Under each corner motor of a drone, this part holds one end of a landing skid, which crews must be able to pull out by hand. Measure from the motor axis and the underside of the motor pad. The pad is 36 mm across and has four M3 threads at 13.5 mm radius, at 0, 90, 180 and 270 degrees, each in a recess 5.8 mm wide and 1.4 mm deep.

The skid's tenon is 9.6 mm wide fore and aft and 12 mm thick. It leans, so that the foot lies inward, by 19 degrees. Its cross hole for an M4 hand screw runs fore and aft, 23.3 mm below the pad, and the tenon ends 6 mm above that hole. In a bad landing 74 N push up at the foot, 12 mm inward of the motor axis. The yearly need is 2,000, for left and right, front and rear.

At 2,000 a year a mould pays, and glass-filled nylon takes landing knocks well. The bad landing gives 74 x 12 = 0.9 N m, or about 33 N on a screw across the 27 mm between opposite ones.

A 34 mm collar carries the four screws, with 4 mm of material under their heads and a short spigot round each that enters the pad's recess. Below it, two cheeks hold the tenon with 0.1 mm a side where the slot is narrowest. They measure 20 mm over their bosses.

The cross hole is 5 mm wide in both cheeks, so the M4 insert can go in from either side and one shape fits all four corners. The leaning slot would trap a plain core. I open its roof over the outer wall, so that this wall draws upward and the rest downward. Two slides form only the cheeks' outsides and holes. The collar is cored to keep its walls near 2.5 mm.

The model, in CadQuery:

```python
"""Leg socket. Hangs under a right-hand motor; the mortise leans in toward -X."""

import math
import cadquery as cq

DECK_Z = 83  # the frame's level top above the floor
FRAME_T = 10  # arms, struts and braces
UNDER_Z = DECK_Z - FRAME_T
DRAFT = 1  # of the mouldings
FIT = 0.2  # printed and moulded fits, a side
M3_CLEAR = 3.4
SKID_T = 12
SKID_DROP = 51
SKID_LEAN = 19
SKID_EDGE = 1.2
TENON_W = 9.6
TENON_TOP = 6
SKID_FOOT = SKID_T / 2 - SKID_EDGE  # from the middle of the runner to the edge that it stands on
PIVOT_Z = (SKID_DROP - SKID_FOOT * math.tan(math.radians(DRAFT))) * math.cos(math.radians(SKID_LEAN)) + SKID_FOOT * math.sin(math.radians(SKID_LEAN))
COLLAR_D, COLLAR_H, COLLAR_SEAT, COLLAR_SCREW_R, COLLAR_POCKET = 34, 11, 4, 13.5, 6.2
COLLAR_SPIGOT, COLLAR_SPIGOT_H, COLLAR_WALL = 5.4, 1.2, 2.5  # round each screw, into the pad
CLEVIS, CHEEK_BOSS = 20, (14, 1)  # the lug, and the boss on each of its cheeks
WINDOW_REACH, WINDOW_LAND, SHUT_OFF = 8.4, 1, 3  # the way over the mortise's outer wall: down the leg, at its foot, and its slope
INSERT_M4 = (5, 5)


def sin(degrees):
    return math.sin(math.radians(degrees))


def cos(degrees):
    return math.cos(math.radians(degrees))


def tan(degrees):
    return math.tan(math.radians(degrees))


def along(s, n, angle):
    """A point s along and n across a direction in plan."""
    return (s * cos(angle) - n * sin(angle), s * sin(angle) + n * cos(angle))


def on_leg(across_leg, up):
    """A point of a right-hand socket in x and z, from the wing screw across and up the leaning leg."""
    x, z = along(across_leg, up, -SKID_LEAN)
    return (x, PIVOT_Z - UNDER_Z + z)


def drafted(profile, width, level, angle):
    """A profile in x and z, so wide on this level, and narrowing upward from there if the angle is positive."""
    low, high = -3 * CLEVIS, CLEVIS
    foot, head = (width / 2 - (z - level) * tan(angle) for z in (low, high))
    wedge = (
        cq.Workplane("YZ")
        .polyline([(-foot, low), (foot, low), (head, high), (-head, high)])
        .close()
        .extrude(CLEVIS, both=True)
    )
    return profile.extrude(CLEVIS, both=True).intersect(wedge)


def socket_slot(outline, width, level, angle):
    """Between the lug's cheeks: so wide on this level, and drafted from there."""
    return drafted(cq.Workplane("XZ").polyline(outline).close(), width, level, angle)


def socket_mortise():
    """It draws downward, all but its outer wall."""
    half = (SKID_T + FIT) / 2
    outline = [on_leg(-half, TENON_TOP), on_leg(half, TENON_TOP), on_leg(half, -CLEVIS), on_leg(-half, -CLEVIS)]
    return socket_slot(outline, TENON_W + FIT, outline[0][1], 0.6 * DRAFT)


def socket_window():
    """Opens the mortise's floor over its outer wall, so that this draws upward."""
    head, foot = (on_leg((SKID_T + FIT) / 2, up) for up in (TENON_TOP, -WINDOW_REACH))
    toe = foot[0] - WINDOW_LAND
    outline = [(head[0] - head[1] * sin(DRAFT), 0), head, foot, (toe, foot[1]), (toe + foot[1] * sin(SHUT_OFF), 0)]
    return socket_slot(outline, TENON_W + 4 * FIT, foot[1], -0.6 * DRAFT)


def cored(mouth, depth):
    """A drafted core, so deep from the collar's top."""
    rim = mouth.reset().wires().val()
    floor = rim.offset2D(-depth * tan(DRAFT))[0].moved(cq.Location((0, 0, -depth)))
    return cq.Workplane(obj=cq.Solid.makeLoft([rim, floor]))


def socket_hollow():
    """What the collar's top is cored out by: a well over the mortise, four lobes between the screws, and the screws' holes."""
    well, lobe = CLEVIS - 2 * COLLAR_WALL, COLLAR_POCKET / 2 + COLLAR_WALL
    mouth = (
        cq.Sketch()
        .circle(COLLAR_D / 2 - COLLAR_WALL)
        .rect(COLLAR_D, 2 * lobe, mode="s")
        .rect(2 * lobe, COLLAR_D, mode="s")
        .rect(well, well)
        .clean()
        .vertices()
        .fillet(0.8)
    )
    shaft = cq.Sketch().rect(well - 1, well - 1).vertices().fillet(2)
    screws = (
        cq.Workplane("XY")
        .polarArray(COLLAR_SCREW_R, 0, 360, 4)
        .circle(M3_CLEAR / 2)
        .extrude(COLLAR_SEAT, both=True)
    )
    return cored(mouth, COLLAR_H - COLLAR_WALL).union(cored(shaft, COLLAR_H + 2.5)).union(screws)


pivot, cheek = PIVOT_Z - UNDER_Z, CLEVIS / 2 - CHEEK_BOSS[1]

collar = (
    cq.Workplane("XY")
    .circle(COLLAR_D / 2)
    .extrude(-COLLAR_H, taper=DRAFT)
    .faces("<Z")
    .edges()
    .chamfer(1)
)

heel = (CLEVIS / 2 * cos(DRAFT), pivot - CLEVIS / 2 * sin(DRAFT))
root = CLEVIS / 2 - (pivot + COLLAR_SEAT) * tan(DRAFT)
lug = drafted(
    cq.Workplane("XZ")
    .moveTo(-heel[0], heel[1])
    .threePointArc((0, pivot - CLEVIS / 2), heel)
    .lineTo(root, -COLLAR_SEAT)
    .lineTo(-root, -COLLAR_SEAT)
    .close(),
    2 * cheek,
    pivot,
    -DRAFT,
)

# the screw heads' pockets open through the rim
pockets = (
    cq.Workplane("XY", origin=(0, 0, -COLLAR_H))
    .polarArray(COLLAR_SCREW_R + 3, 0, 360, 4)
    .slot2D(6 + COLLAR_POCKET + FIT, COLLAR_POCKET + FIT)
    .extrude(COLLAR_H - COLLAR_SEAT, taper=DRAFT)
)

spigot = cq.Solid.makeCone(COLLAR_SPIGOT / 2, COLLAR_SPIGOT / 2 - FIT, COLLAR_SPIGOT_H)
spigots = (
    cq.Workplane("XY")
    .polarArray(COLLAR_SCREW_R, 0, 360, 4)
    .eachpoint(lambda place: spigot.moved(place))
)

socket = collar.union(lug).cut(pockets).union(spigots)
for side in (-1, 1):
    boss = cq.Solid.makeCone(
        CHEEK_BOSS[0] / 2 + 2 * CHEEK_BOSS[1],
        CHEEK_BOSS[0] / 2,
        2 * CHEEK_BOSS[1],
        cq.Vector(0, side * (CLEVIS / 2 - 2 * CHEEK_BOSS[1]), pivot),
        cq.Vector(0, side, 0),
    )
    socket = socket.union(cq.Workplane(obj=boss))

socket = socket.cut(socket_mortise()).cut(socket_window()).cut(socket_hollow())

for side in (-1, 1):  # takes the M4 insert from either side
    face = cq.Plane(origin=(0, side * CLEVIS / 2, pivot), xDir=(1, 0, 0), normal=(0, side, 0))
    socket = socket.copyWorkplane(cq.Workplane(face)).cskHole(INSERT_M4[0], INSERT_M4[0] + 0.6, 90, CLEVIS / 2)

result = socket
```
